This piece carries the crank bearings at the bottom of a children's bicycle frame. Take its centre as datum, and angles from straight ahead, upward.

- Two bearing cups screw in from the sides: 1.37 in x 24 tpi, left-handed on the drive side, reaching 11 mm in. Their 44 mm flanges seat on faces 68 mm apart.
- A 40 mm down tube arrives at 50 degrees, a 32 mm seat tube at 105 degrees, and a yoke 40 mm wide at 175 degrees. All are 6061 aluminium, joined before the frame is heat treated.

A rider stamping on one pedal with 1,000 N puts about 2.1 kN on the near bearing, 42 mm from the centre, and 1.1 kN the other way on the far one. With the crank level, the chain also pulls the drive side's bearing back with 2.3 kN. Water gets into the tubes and must get out again. We build 2,000 frames a year.

Three 6061 members meet here, so the shell is 6061 as well, turned from thick tube and welded in.

The outside is 44 mm, so the cups' flanges bear on the full face. That leaves 4.6 mm of wall outside the threads, and slightly more in the middle, where the bore is 33.7 mm. Each thread is 14 mm long, which gives the cup's 11 mm some run-out. The threads start 20 mm from the centre. The down tube and the yoke, both 40 mm wide, therefore sit over the unthreaded middle, and most of the weld heat stays off the threads.

Three 5 mm holes go through the wall. The one at 15 degrees opens low in the down tube, vents it during welding and drains it afterwards; at 45 degrees its lower edge would be 14 mm above the tube's lowest corner, and water would stand there. The one at 130 degrees drains the seat tube. At 105 degrees, in line with that tube, it would miss it: on the shell's surface the down tube reaches round to 115 degrees and would cover the hole. The lower edges of these two holes are 3 mm and 2 mm above their tubes' lowest corners, so about a drop stays in each. The one at the bottom drains the shell. The faces are milled after heat treatment, since the cups must sit square for the bearings to line up.

The model, in CadQuery:

```python
"""Bracket shell."""

import cadquery as cq

SHELL_D = 44
SHELL_W = 68
BSA_D = 34.8
BSA_MINOR = 33.7
BSA_L = 14
VENT_D = 5
SHELL_VENTS = (15, 130, 270)  # low in the down tube, low in the seat tube, and the shell's own drain

half = SHELL_W / 2
result = (
    cq.Workplane("XZ")
    .polyline([
        (BSA_D / 2, -half),
        (SHELL_D / 2, -half),
        (SHELL_D / 2, half),
        (BSA_D / 2, half),
        (BSA_D / 2, half - BSA_L),
        (BSA_MINOR / 2, half - BSA_L),
        (BSA_MINOR / 2, BSA_L - half),
        (BSA_D / 2, BSA_L - half),
    ])
    .close()
    .revolve(360, (0, 0, 0), (0, 1, 0))
)

vent = cq.Workplane("YZ").circle(VENT_D / 2).extrude(SHELL_D)
for angle in SHELL_VENTS:
    result = result.cut(vent.rotate((0, 0, 0), (0, 0, 1), angle))
```
